This cap closes the top of a seam welder's two-piston air cylinder. Heights are from the tube's end face, upward. The tube has a 125 mm bore and a 135 mm outside; four 12 mm tie rods on a 110 mm square end at 43 mm and take washers and nuts 13.3 mm high together. A 31.94 mm rod slides through the centre in a bronze bush, 36 mm outside and 25 mm long. The upper piston has to be stopped 12 mm inside the tube by a glued rubber ring, 99 mm outside, 80 mm inside and 4 mm thick. On top, a steel sleeve with a 12 mm long M48 x 1.5 thread and a 55 mm body takes the rod's stop nut. Air enters from the column side through G3/8. It is at 7 bar, 10 at most, which lifts the cap with 11.5 kN. Output is 30 a year.

The cap has to seal, guide a rod and carry a stop, all on one axis. It is milled from a block of 6061-T6, which suits its port, grooves and bores.

- A 124.9 mm spigot reaches 10 mm into the tube and carries the tube's O-ring. Its 2 mm recess holds the rubber ring, which stands 2 mm proud and so stops the piston at 12 mm.
- The port leads to a 9 mm passage 34 mm from the axis. It opens inside the rubber ring, so the ring can't cover it.
- The rod's bush sits at the inner end, with an O-ring groove beyond it.
- The body is a 140 mm square, 43 mm high. Its corners step down to 26 mm, so the nuts end at 39.3 mm, below the top.
- A 62 mm boss, 18 mm high, gives the M48 thread a wall of about 7 mm.

The part in FreeCAD (millimetres):

```python
"""Top cap."""

import FreeCAD as App
import Part
from FreeCAD import Vector

UP = Vector(0, 0, 1)
DOWN = Vector(0, 0, -1)
FRONT = Vector(0, -1, 0)
SIDES = (1, -1)


def span(width, middle=0):
    return middle - width / 2, middle + width / 2


def corners(a, b):
    return [(i * a / 2, j * b / 2) for i in SIDES for j in SIDES]


G38 = 16.66  # ISO 228
PITCH = {G38: 1.337}
PIPE_DRILL = {G38: 15.5}
POINT, TAP_RUN_OUT = 0.3, 3  # a drill's point in diameters; the core hole beyond a thread in pitches
PORT = {G38: 14}  # thread of a port
ROD_D = 32
ROD_BUSH_D = 36
CYL_BORE = 125
CAP_W = 140
TIE_SQUARE = 110
TOP_CAP_H = 43
CAP_EAR_H = 26
CAP_SPIGOT = 10
CAP_PORT_Z = 18
CAP_RING_Z, CAP_RING_D, CAP_RECESS, CAP_RECESS_D = -5, 120, 2, 100
CAP_BOSS_D = 62
CAP_BOSS_H = 18
CAP_PORT = Vector(0, CAP_W / 2, CAP_PORT_Z)
TIE_HOLE = 12.5
CAP_BUSH_L, ROD_SEAL_Z, RING_GROOVE_W, CAP_WAY_Y = 25, 27, 4.15, 34
SLEEVE_THREAD = 48
SLEEVE_IN = 12
AIR_WAY = 9
AIR_GALLERY = 10


def boss(d, height, z):
    return Part.makeCylinder(d / 2, height, Vector(0, 0, z))


def drill(d, depth, place, way=DOWN):
    return Part.makeCylinder(d / 2, depth, place, way)


def blind(d, depth, place, way=DOWN):
    """A hole that ends in the drill's point."""
    point = Part.makeCone(d / 2, 0, POINT * d, place + way * depth, way)
    return drill(d, depth, place, way).fuse(point)


def tap(d, depth, place, way=DOWN):
    """A blind thread over its core hole."""
    core = blind(PIPE_DRILL[d], depth + TAP_RUN_OUT * PITCH[d], place, way)
    return core.fuse(drill(d, depth, place, way))


def port(d, place, way):
    return tap(d, PORT[d], place, way)


def block(width, x, y, z, radius):
    """A square block about (x, y) with rounded upright edges."""
    box = Part.makeBox(width, width, z[1] - z[0], Vector(span(width, x)[0], span(width, y)[0], z[0]))
    upright = [e for e in box.Edges if e.BoundBox.XLength < 0.01 and e.BoundBox.YLength < 0.01]
    return box.makeFillet(radius, upright)


def section(*points):
    """Half the section of a round piece, through (diameter, z)."""
    points = [Vector(d / 2, 0, z) for d, z in points]
    return Part.Face(Part.makePolygon(points + points[:1]))


def cylinder_cap(height, boss_d, boss_h):
    """The tube seats on z = 0; the port lies toward +y."""
    spigot, (low, high) = CYL_BORE - 0.1, span(RING_GROOVE_W, CAP_RING_Z)
    cap = block(CAP_W, 0, 0, (0, height), 8)
    for x, y in corners(CAP_W, CAP_W):
        cap = cap.cut(block(68, x, y, (CAP_EAR_H, height), 14))
    profile = section((0, 0), (spigot, 0), (spigot, high), (CAP_RING_D, high), (CAP_RING_D, low),
                      (spigot, low), (spigot, 0.5 - CAP_SPIGOT), (spigot - 1, -CAP_SPIGOT),
                      (CAP_RECESS_D, -CAP_SPIGOT), (CAP_RECESS_D, CAP_RECESS - CAP_SPIGOT),
                      (0, CAP_RECESS - CAP_SPIGOT))
    cap = cap.fuse(profile.revolve(Vector(0, 0, 0), UP, 360))
    cap = cap.fuse(boss(boss_d, boss_h, height)).removeSplitter()
    holes = [
        drill(ROD_D + 0.5, height + boss_h + CAP_SPIGOT, Vector(0, 0, height + boss_h)),
        drill(ROD_BUSH_D, CAP_BUSH_L, Vector(0, 0, CAP_RECESS - CAP_SPIGOT), UP),
        boss(ROD_D + 5, RING_GROOVE_W, ROD_SEAL_Z - RING_GROOVE_W / 2),
        blind(AIR_GALLERY, CAP_W / 2 - CAP_WAY_Y + 6, CAP_PORT, FRONT),
        port(G38, CAP_PORT, FRONT),
        blind(AIR_WAY, CAP_SPIGOT + CAP_PORT_Z, Vector(0, CAP_WAY_Y, -CAP_SPIGOT), UP),
    ]
    for x, y in corners(TIE_SQUARE, TIE_SQUARE):
        holes.append(drill(TIE_HOLE, CAP_EAR_H, Vector(x, y, CAP_EAR_H)))
    for hole in holes:
        cap = cap.cut(hole)
    return cap


part = cylinder_cap(TOP_CAP_H, CAP_BOSS_D, CAP_BOSS_H)
part = part.cut(drill(SLEEVE_THREAD, SLEEVE_IN + 1, Vector(0, 0, TOP_CAP_H + CAP_BOSS_H)))
part = part.cut(drill(SLEEVE_THREAD + 0.5, RING_GROOVE_W, Vector(0, 0, TOP_CAP_H + CAP_BOSS_H - SLEEVE_IN)))

result = part.removeSplitter()
Part.show(result)
```
